- Carries the works of an 18.4 g camera quadcopter and lands on the floor. Datum: floor centre, z up, lens toward −y; mm.
- Motors: four, 6.0 × 12.7, upright at (±18.5, ±18.5), lower ends at z 6.9; two 0.5 leads leave each from below, toward the centre.
- Upper frame: meets it at z 14. Its loops hang outside the motors, 4.3 from their axes, openings 4.4 wide, bar tops at z 12.75.
- Flight board: underside z 14.4; 1.2 screws from below at (±11.8, ±3.8); locating slots 1.4 wide at (±13.7, 0).
- Canopy: over the board, 0.1 above the rim; the screws, with heads 2.3 wide, pass through the board into it.
- Recorder board: 18 × 22.45, of which the front 0.7 is a tongue 9.15 wide; underside z 2.8; cell above it, 17 × 21 × 8.
- Card: 11 × 1, enters from −x at y 4.3, z 1.95.
- Lens strip: 7.5 wide at the lens and 8.0 at z 14, slides down the front; lens at z 5.
- Switch lever and two lamps look out at the rear. The switch hangs under the flight board, down to z 13.0; a charge socket stands on the board above it.
- 1 m drop (0.18 J), indoors.
- Shell walls fill from 0.95.
- 200,000 a year.

Almost everything hangs on this piece, so it is one ABS moulding with 0.95 mm walls, the thinnest that fill. The lens slot reaches down to z 1.15, and the nose's underside at z 0.6 alone would leave only 0.55 mm there, 0.4 mm too little; so a round keel follows the slot's end under the nose, down to z 0.2, and makes up the 0.95 mm. All rooms open upward and the screw wells downward; only the card slot, in a side wall, needs a slide.

A belly of 20.6 × 25.4 mm holds recorder and cell, under a bowl of 15.7 mm radius that carries the flight board on four towers. The wells lie just outside the belly, so a screwdriver reaches them from below. Two 1.2 mm pegs locate the board.

Each motor stands in a cage of three legs and a duct. The legs close to 5.86 mm on the can, and 1.55 mm stays free below it for the leads. The cages end 4.3 mm above the floor, so the belly takes a level landing.

Outside each pod a crowned tab reaches 4.55 mm from the motor's axis, 0.25 mm over the frame's loop.

CAD program (CadQuery, mm):

```python
"""Lower shell."""

import math
import cadquery as cq

MOTOR_PITCH = 37
ARM_R = MOTOR_PITCH / math.sqrt(2)  # from the centre to each shaft
WALL = 0.95
DRAFT = 1.5
HIDDEN_DRAFT, BORE_DRAFT = 0.7, 0.6  # of ribs and bosses, and of bores
INNER_BLEND = 0.3
SHUT_OFF = 3  # draft of notches, where steel shuts on steel
SEAM_Z = 14
SEAM_GAP = 0.1  # the lead clips in the arms end this far below the seam
BODY_R = 15.7
BOWL_Z, BOWL_DRAFT, BOWL_EDGE = 9.7, 4, 0.7
BELLY_W, BELLY_L, BELLY_CORNER, BELLY_EDGE = 20.6, 25.4, 2.5, 1.3
BELLY_LEAD = 0.5  # leads the recorder and the cell into the belly
NOSE_W, NOSE_Z, NOSE_CORNER, NOSE_BLEND = 11.2, 0.6, 0.6, 0.8
GUIDE_X, GUIDE_Y, GUIDE_W = 4.1, -12.3, 1.4  # ribs behind the lens surround's flanges
STOP_X, STOP_Y = 5.2, -10.5  # two ribs key the recorder board and end the cell's bay
SIDE_LEDGE_Y, REAR_LEDGE_X, LEDGE_L = -7, 5, 1.05  # ribs under the recorder board
PEG_X = 13.7
PEG_D = 1.2
PEG_Z = 16.2
PEG_LEAD = 0.3
PROP_Y, PROP_PLAY = 12.4, 0.1  # a rib under the switch takes a push on the charge plug
SPRUE_DIMPLE_D, SPRUE_DIMPLE_DEPTH = 2.6, 0.2  # under the belly
SLIDER_NOTCH_W, SLIDER_NOTCH_Z = 4.2, 12.7
LAMP_NOTCH_W, LAMP_NOTCH_Z = 3.5, 13.3
CARD_Y, CARD_SLOT_W, CARD_SLOT_H, CARD_SLOT_FLARE = 4.3, 11.5, 1.1, 20  # for a microSD card, 11 x 15 x 1
ARM_W = 5.6
ARM_BOTTOM_Z = 11.7
ARM_LOWER_EDGE = 0.4
ARM_BLEND = 0.6
POD_R, POD_BORE_R = 4.1, 3.1
CAP_Z = 20.7
BORE_LEAD = 0.3
CAGE_GRIP = 0.14  # the cage's legs close in this much on the can's lower end
CAGE_R, CAGE_Z, CAGE_FLOOR, CAGE_EDGE, CAGE_DRAFT = 3.9, 4.3, 1.05, 0.45, 0.6
LEG_W, LEG_BLEND, LEG_EDGE, MOTOR_LEDGE_R = 2.6, 0.8, 0.5, 2.7
DUCT_W, DUCT_REACH, DUCT_CORNER, DUCT_LEAD = 4.0, 4.9, 1.0, 0.6
CLIP_R, CLIP_SLOT, CLIP_LEAD = 19.5, 0.95, 0.25  # a slotted rib in each arm pinches the motor's two leads
TAB_R, TAB_W, TAB_Z, TAB_LEAD = 4.55, 3.9, 12.85, 0.35
TAB_CROWN_R = 3.3  # the tab meets the bar in the middle, so that bar, legs and ring all share the bending
SCREW_X, SCREW_Y = 11.8, 3.8
SCREW_CLEAR_D = 1.5
WELL_D, WELL_STRETCH, WELL_FLOOR = 2.6, 0.6, 1.5  # the wells are drawn out toward the wall, so that it does not sink
LENS_Z, LENS_FRONT_Y = 5, -16.6
STRIP_TOP_W, STRIP_END_D, STRIP_PLAY = 8.0, 7.5, 0.1
MOTOR_D = 6
MOTOR_L = 12
MOTOR_RIM = 0.7
MOTOR_PLAY = 0.15  # the can stands on the cage's ledges, and this far under the cap
MOTOR_Z = CAP_Z - WALL - MOTOR_PLAY  # its front face
MOTOR_END_Z = MOTOR_Z - MOTOR_L - MOTOR_RIM
BOARD_Z = 14.4
LAMP_ANGLES = (70, 110)
SWITCH_H = 1.4
RECORDER_W = 18
RECORDER_Z = 2.8
CARD_ROOM_H = 0.9
CARD_FLOOR = 0.4
SCREW_PLACES = [(sx * SCREW_X, sy * SCREW_Y) for sx in (1, -1) for sy in (1, -1)]
SCREW_SEAT_Z = BOARD_Z - WELL_FLOOR
SCREW_R = math.hypot(SCREW_X, SCREW_Y)


def lean(height, degrees):
    return height * math.tan(math.radians(degrees))


def near(a, b):
    return abs(a - b) < 0.01


def radius_of(point):
    return math.hypot(point.X, point.Y)


def polar(radius, degrees):
    return radius * math.cos(math.radians(degrees)), radius * math.sin(math.radians(degrees))


def radial_plane(angle):
    """An upright sketch plane just inside the rim, facing outward."""
    return cq.Plane(origin=(*polar(BODY_R - 2 * WALL, angle), 0), xDir=(*polar(1, angle + 90), 0), normal=(*polar(1, angle), 0))


def pod_places(part):
    """The part on each of the four arms, with its x pointing away from the centre."""
    return cq.Workplane("XY").polarArray(ARM_R, 45, 360, 4).eachpoint(lambda loc: part.val().moved(loc))


def screw_rays(part):
    """The part at the screws' places, each with its x pointing away from the centre."""
    rays = [cq.Location((x, y, 0), (0, 0, 1), math.degrees(math.atan2(y, x))) for x, y in SCREW_PLACES]
    return cq.Workplane("XY").pushPoints(rays).eachpoint(lambda loc: part.val().moved(loc))


def rounded(width, length, radius):
    return cq.Sketch().rect(width, length).vertices().fillet(radius)


def blend(face, radius, chosen):
    """The face with its chosen corners rounded."""
    return face.fillet2D(radius, [v for v in face.Vertices() if chosen(v)])


def drafted(face, height, degrees):
    """A level face carried up or down by height, its outline drawn in by the draft."""
    start = face.outerWire()
    end = start.offset2D(-lean(abs(height), degrees), "intersection")[0].moved(cq.Location((0, 0, height)))
    return cq.Workplane(obj=cq.Solid.makeLoft([start, end]))


def ribs(places, width, length, foot, top):
    """Upright ribs, width x length at the top and a little wider at the foot."""
    flare = 2 * lean(top - foot, HIDDEN_DRAFT)
    return (
        cq.Workplane("XY", origin=(0, 0, foot))
        .pushPoints(places)
        .rect(width + flare, length + flare)
        .extrude(top - foot, taper=HIDDEN_DRAFT)
    )


def bowl_cone(inset=0.0, bottom=0.0):
    """The cone on which the bowl, the nose and the lens strip lie."""
    top_r, height = BODY_R - inset, SEAM_Z - bottom
    return cq.Workplane(obj=cq.Solid.makeCone(top_r - lean(height, BOWL_DRAFT), top_r, height, cq.Vector(0, 0, bottom)))


def hull(inset=0.0):
    """Bowl, belly and nose: the outside, or with an inset the room within."""
    top, grow = BOWL_Z + inset + BOWL_EDGE, 2 * lean(inset + BOWL_EDGE, DRAFT) - 2 * inset
    nose = (
        cq.Workplane("XY", origin=(0, -BODY_R, top))
        .rect(NOSE_W + grow, 2 * BODY_R)
        .extrude(NOSE_Z + inset - top, taper=DRAFT)
        .intersect(bowl_cone(inset))
    )
    if not inset:
        # the two front corners, and the sole's edges except the back one
        nose = (
            nose.edges()
            .filter(lambda e: e.Center().y < -1 and (e.BoundingBox().zlen > 1 or e.Center().z < NOSE_Z + 0.01))
            .fillet(NOSE_CORNER)
        )
    belly = (
        cq.Workplane("XY", origin=(0, 0, top))
        .placeSketch(rounded(BELLY_W + grow, BELLY_L + grow, BELLY_CORNER - inset))
        .extrude(inset - top, taper=DRAFT)
        .edges("<Z")
        .fillet(BELLY_EDGE - inset)
    )
    if inset:
        lead = (
            cq.Workplane("XY", origin=(0, 0, BOWL_Z + inset))
            .placeSketch(rounded(BELLY_W + 2 * (BELLY_LEAD - inset), BELLY_L + 2 * (BELLY_LEAD - inset), BELLY_CORNER + 2 * BELLY_LEAD))
            .extrude(-2 * BELLY_LEAD, taper=40)
        )
        belly = belly.union(lead)
    else:
        belly = belly.union(nose_blends(top))
    belly = belly.union(nose)
    body = bowl_cone(inset, BOWL_Z + inset).edges("<Z").fillet(INNER_BLEND if inset else BOWL_EDGE)
    return body.union(belly)


def nose_blends(top):
    """The coves between the nose's sides and the belly's front; they fade out above the belly's rounded edge."""
    sections = []
    for z, size in ((BELLY_EDGE, NOSE_BLEND / 3), (top, NOSE_BLEND)):
        x, y = (half + lean(z - BOWL_Z, DRAFT) - 0.02 for half in (NOSE_W / 2, BELLY_L / 2))
        middle = size * (1 - math.sqrt(0.5))
        sections.append(
            cq.Workplane("XY", origin=(x, -y, z))
            .moveTo(-size, -size)
            .lineTo(0, -size)
            .threePointArc((middle, -middle), (size, 0))
            .lineTo(size, size)
            .lineTo(-size, size)
            .close()
            .val()
        )
    return cq.Workplane(obj=cq.Solid.makeLoft(sections)).mirror("YZ", union=True)


def nose_keel():
    """A round keel under the nose, which keeps a full wall below the lens slot; its top and back end lie within the floor."""
    return (
        cq.Workplane("XZ", origin=(0, GUIDE_Y + WALL, 0))
        .center(0, LENS_Z)
        .circle(STRIP_END_D / 2 + STRIP_PLAY + WALL)
        .extrude(GUIDE_Y - LENS_FRONT_Y)
        .intersect(cq.Workplane("XY").box(NOSE_W, 3 * BODY_R, WALL * 0.9, centered=(True, True, False)))
        .intersect(bowl_cone(NOSE_CORNER / 3))
    )


def lower_pod():
    """Outside of one arm's underside, ring and cage; +x points outward from the motor's axis."""
    depth, length = SEAM_Z - ARM_BOTTOM_Z, ARM_R - BODY_R + WALL
    neck = math.sqrt(POD_R**2 - (ARM_W / 2) ** 2)
    plan = cq.Face.makeFromWires(
        cq.Workplane("XY", origin=(0, 0, SEAM_Z))
        .moveTo(-length, -ARM_W / 2)
        .lineTo(-neck, -ARM_W / 2)
        .threePointArc((POD_R, 0), (-neck, ARM_W / 2))
        .lineTo(-length, ARM_W / 2)
        .close()
        .val()
    )
    plan = blend(plan, ARM_BLEND, lambda v: -POD_R < v.X < 0)
    arm = (
        drafted(plan, -depth, DRAFT)
        .edges("<Z")
        .filter(lambda e: e.Center().x > 1 - length)
        .fillet(ARM_LOWER_EDGE)
    )

    top = ARM_BOTTOM_Z + ARM_LOWER_EDGE
    leg, duct = LEG_W / 2, DUCT_W / 2
    tip = math.sqrt(CAGE_R**2 - leg**2)
    cross = cq.Face.makeFromWires(
        cq.Workplane("XY", origin=(0, 0, top))
        .moveTo(tip, -leg)
        .threePointArc((CAGE_R, 0), (tip, leg))
        .lineTo(leg, leg)
        .lineTo(leg, tip)
        .threePointArc((0, CAGE_R), (-leg, tip))
        .lineTo(-leg, duct)
        .lineTo(-DUCT_REACH, duct)
        .lineTo(-DUCT_REACH, -duct)
        .lineTo(-leg, -duct)
        .lineTo(-leg, -tip)
        .threePointArc((0, -CAGE_R), (leg, -tip))
        .lineTo(leg, -leg)
        .close()
        .val()
    )
    cross = blend(cross, DUCT_CORNER, lambda v: radius_of(v) > DUCT_REACH)
    cross = blend(cross, LEG_EDGE, lambda v: near(radius_of(v), CAGE_R) and near(min(abs(v.X), abs(v.Y)), leg))
    cross = blend(cross, LEG_BLEND, lambda v: near(v.X, leg) and near(abs(v.Y), leg))
    cross = blend(cross, LEG_BLEND / 2, lambda v: near(v.X, -leg) and near(abs(v.Y), duct))
    return arm.union(drafted(cross, CAGE_Z - top, CAGE_DRAFT)).edges("<Z").fillet(CAGE_EDGE)


def lower_pod_room():
    """The motor's bore with its lead-in and ledge, the lead duct, and the channel in the arm with its clip."""
    floor, channel_z, duct_x = CAGE_Z + CAGE_FLOOR, ARM_BOTTOM_Z + WALL, WALL - DUCT_REACH
    root, top = CLIP_SLOT / 2, SEAM_Z - SEAM_GAP
    mouth = root + lean(top - channel_z, BORE_DRAFT)
    clip = (
        cq.Workplane("YZ", origin=(CLIP_R - ARM_R, 0, 0))
        .polyline([(root, channel_z), (ARM_W / 2, channel_z), (ARM_W / 2, top), (mouth + CLIP_LEAD, top), (mouth, top - CLIP_LEAD)])
        .close()
        .extrude(WALL / 2, both=True)
        .mirror("XZ", union=True)
    )
    bore = (
        cq.Workplane("XZ")
        .polyline([(0, floor), (MOTOR_LEDGE_R - lean(MOTOR_END_Z - floor, DRAFT), floor), (MOTOR_LEDGE_R, MOTOR_END_Z), ((MOTOR_D - CAGE_GRIP) / 2, MOTOR_END_Z),
                   (POD_BORE_R, SEAM_Z - 2 * BORE_LEAD), (POD_BORE_R + BORE_LEAD, SEAM_Z), (0, SEAM_Z)])
        .close()
        .revolve(360, (0, 0, 0), (0, 1, 0))
    )
    duct = (
        cq.Workplane("XY", origin=(duct_x / 2, 0, SEAM_Z))
        .placeSketch(rounded(-duct_x, DUCT_W - 2 * WALL, INNER_BLEND))
        .extrude(floor - SEAM_Z, taper=BORE_DRAFT)
    )
    channel_l = ARM_R - BODY_R + 3 * WALL
    channel = (
        cq.Workplane("XY", origin=(-channel_l / 2, 0, SEAM_Z))
        .rect(channel_l, ARM_W - 2 * WALL)
        .extrude(channel_z - SEAM_Z, taper=DRAFT)
    )
    duct_mouth = (  # the duct's mouth slopes into the channel
        cq.Workplane("XY", origin=(duct_x, 0, channel_z))
        .rect(2 * DUCT_LEAD, DUCT_W - 2 * WALL + DUCT_LEAD)
        .extrude(-0.9 * DUCT_LEAD, taper=45)
    )
    return bore.union(duct).union(channel).union(duct_mouth).cut(clip)


def latch_tab():
    return (
        cq.Workplane("XY", origin=(TAB_R - TAB_CROWN_R, 0, TAB_Z))
        .circle(TAB_CROWN_R)
        .extrude(SEAM_Z - TAB_Z)
        .edges(">Z")
        .chamfer(TAB_LEAD)
        .intersect(cq.Workplane("XY", origin=(POD_BORE_R, 0, 0)).box(TAB_R, TAB_W, CAP_Z, centered=(False, True, False)))
    )


def strip_outline(y, grow=0.0, top=SEAM_Z):
    """The lens strip seen from the front."""
    r = STRIP_END_D / 2 + grow
    half = r + (STRIP_TOP_W - STRIP_END_D) / 2 * (top - LENS_Z) / (SEAM_Z - LENS_Z)
    return (
        cq.Workplane("XZ", origin=(0, y, 0))
        .moveTo(-r, LENS_Z)
        .lineTo(-half, top)
        .lineTo(half, top)
        .lineTo(r, LENS_Z)
        .threePointArc((0, LENS_Z - r), (-r, LENS_Z))
        .close()
    )


def notch(width, z, rise, angle):
    """A radial notch through the rim: its closed end lies at z, and it opens out over rise."""
    flare = lean(abs(rise), SHUT_OFF)
    corners = [(-width / 2, z), (width / 2, z), (width / 2 + flare, z + rise), (-width / 2 - flare, z + rise)]
    return cq.Workplane(radial_plane(angle)).polyline(corners).close().extrude(3 * WALL)


def lower_openings():
    """The slot for the lens strip, and the notches for the slider and the lamps."""
    openings = strip_outline(GUIDE_Y - WALL / 2, STRIP_PLAY, SEAM_Z + 1).extrude(GUIDE_Y - LENS_FRONT_Y)
    openings = openings.union(notch(SLIDER_NOTCH_W, SLIDER_NOTCH_Z, 2, 90))
    for angle in LAMP_ANGLES:
        openings = openings.union(notch(LAMP_NOTCH_W, LAMP_NOTCH_Z, 2, angle))
    return openings


def card_slot():
    """In line with the card socket's mouth and flared outward."""
    x, z = -RECORDER_W / 2, RECORDER_Z - CARD_FLOOR - CARD_ROOM_H / 2
    flare = lean(WALL, CARD_SLOT_FLARE)
    straight = (
        cq.Workplane("YZ", origin=(x, CARD_Y, z))
        .placeSketch(rounded(CARD_SLOT_W, CARD_SLOT_H, INNER_BLEND / 2))
        .extrude(-WALL / 2)
    )
    flared = (
        cq.Workplane("YZ", origin=(x - 1.5 * WALL, CARD_Y, z))
        .placeSketch(rounded(CARD_SLOT_W + 2 * flare, CARD_SLOT_H + 2 * flare, INNER_BLEND / 2 + flare))
        .extrude(WALL, taper=CARD_SLOT_FLARE)
    )
    return straight.union(flared)


def lower_bosses():
    """The four screw towers, each tied to the bowl's wall."""
    foot = BOWL_Z + WALL / 2
    top_r = WELL_D / 2 + WALL
    tower = cq.Workplane(obj=cq.Solid.makeCone(top_r + lean(BOARD_Z - foot, DRAFT), top_r, BOARD_Z - foot, cq.Vector(0, 0, foot)))
    length = BODY_R - WALL * 0.75 - SCREW_R
    tie = (
        cq.Workplane("XY", origin=(length / 2, 0, foot))
        .rect(length, WELL_D + WALL)
        .extrude(SEAM_Z - foot, taper=HIDDEN_DRAFT)
    )
    return screw_rays(tower.union(tie))


def cell_stop():
    """A rib on the belly's front wall, with a round nose toward the cell and a sloping top."""
    foot, top, length = WALL * 0.75, BOWL_Z + WALL - BELLY_LEAD, BELLY_L / 2 - WALL * 0.6 + STOP_Y
    back = STOP_Y - length
    above = (
        cq.Workplane("YZ")
        .polyline([(back - WALL, top + WALL), (back + 2 * length, top - 2 * length), (back + 2 * length, top + WALL)])
        .close()
        .extrude(WALL, both=True)
    )
    return (
        cq.Workplane("XY", origin=(0, STOP_Y - length / 2, foot))
        .placeSketch(cq.Sketch().rect(WALL, length).vertices(">Y").fillet(INNER_BLEND))
        .extrude(top - foot, taper=BORE_DRAFT)
        .cut(above)
    )


shell = (
    hull()
    .union(pod_places(lower_pod()))
    .union(pod_places(latch_tab()))
    .cut(hull(WALL))
    .cut(pod_places(lower_pod_room()))
    .cut(lower_openings())
    .cut(card_slot())
)

# Guides behind the lens surround, stops for the cell, and ledges for the recorder board
guides = (
    cq.Workplane("XY", origin=(0, GUIDE_Y + WALL / 2, WALL / 2))
    .pushPoints([(GUIDE_X, 0), (-GUIDE_X, 0)])
    .rect(GUIDE_W, WALL)
    .extrude(BOWL_Z, taper=BORE_DRAFT)
)
shell = shell.union(guides)
for x in (STOP_X, -STOP_X):
    shell = shell.union(cell_stop().translate((x, 0, 0)))
side_x, rear_y = (BELLY_W - LEDGE_L) / 2 - WALL, (BELLY_L - LEDGE_L) / 2 - WALL
shell = shell.union(ribs([(side_x, SIDE_LEDGE_Y), (-side_x, SIDE_LEDGE_Y)], LEDGE_L + WALL / 4, WALL, WALL * 0.75, RECORDER_Z))
shell = shell.union(ribs([(REAR_LEDGE_X, rear_y), (-REAR_LEDGE_X, rear_y)], WALL, LEDGE_L + WALL / 4, WALL * 0.75, RECORDER_Z))

# Pegs for the flight board, each tied to the wall, and the rib under the switch
foot, wall_r = BOWL_Z + WALL / 2, BODY_R - WALL * 0.75
peg = (
    cq.Workplane(obj=cq.Solid.makeCone(PEG_D / 2 + lean(BOARD_Z - foot, HIDDEN_DRAFT), PEG_D / 2 - lean(PEG_Z - BOARD_Z, HIDDEN_DRAFT), PEG_Z - foot))
    .edges(">Z")
    .chamfer(PEG_LEAD)
)
for x in (PEG_X, -PEG_X):
    shell = shell.union(peg.translate((x, 0, foot)))
tie_x, prop_top = (PEG_X + wall_r) / 2, BOARD_Z - SWITCH_H - PROP_PLAY
shell = (
    shell.union(ribs([(tie_x, 0), (-tie_x, 0)], wall_r - PEG_X, WALL, foot, prop_top))
    .union(ribs([(0, (PROP_Y + wall_r) / 2)], WALL, wall_r - PROP_Y, foot, prop_top))
    .cut(notch(SLIDER_NOTCH_W, SLIDER_NOTCH_Z, 2, 90))
)

# Screw towers with wells from below
well_flare = 2 * lean(SCREW_SEAT_Z - BOWL_Z, HIDDEN_DRAFT)
well = (
    cq.Workplane("XY", origin=(WELL_STRETCH / 2, 0, BOWL_Z))
    .slot2D(WELL_STRETCH + WELL_D + well_flare, WELL_D + well_flare)
    .extrude(SCREW_SEAT_Z - BOWL_Z, taper=HIDDEN_DRAFT)
)
screw_hole = cq.Workplane("XY", origin=(0, 0, SCREW_SEAT_Z)).circle(SCREW_CLEAR_D / 2).extrude(WELL_FLOOR)
shell = shell.union(lower_bosses()).cut(screw_rays(well)).cut(screw_rays(screw_hole))

dimple = cq.Workplane(obj=cq.Solid.makeCone(SPRUE_DIMPLE_D / 2, SPRUE_DIMPLE_D / 2 - SPRUE_DIMPLE_DEPTH, SPRUE_DIMPLE_DEPTH))
shell = shell.cut(dimple).union(nose_keel())

result = shell
```
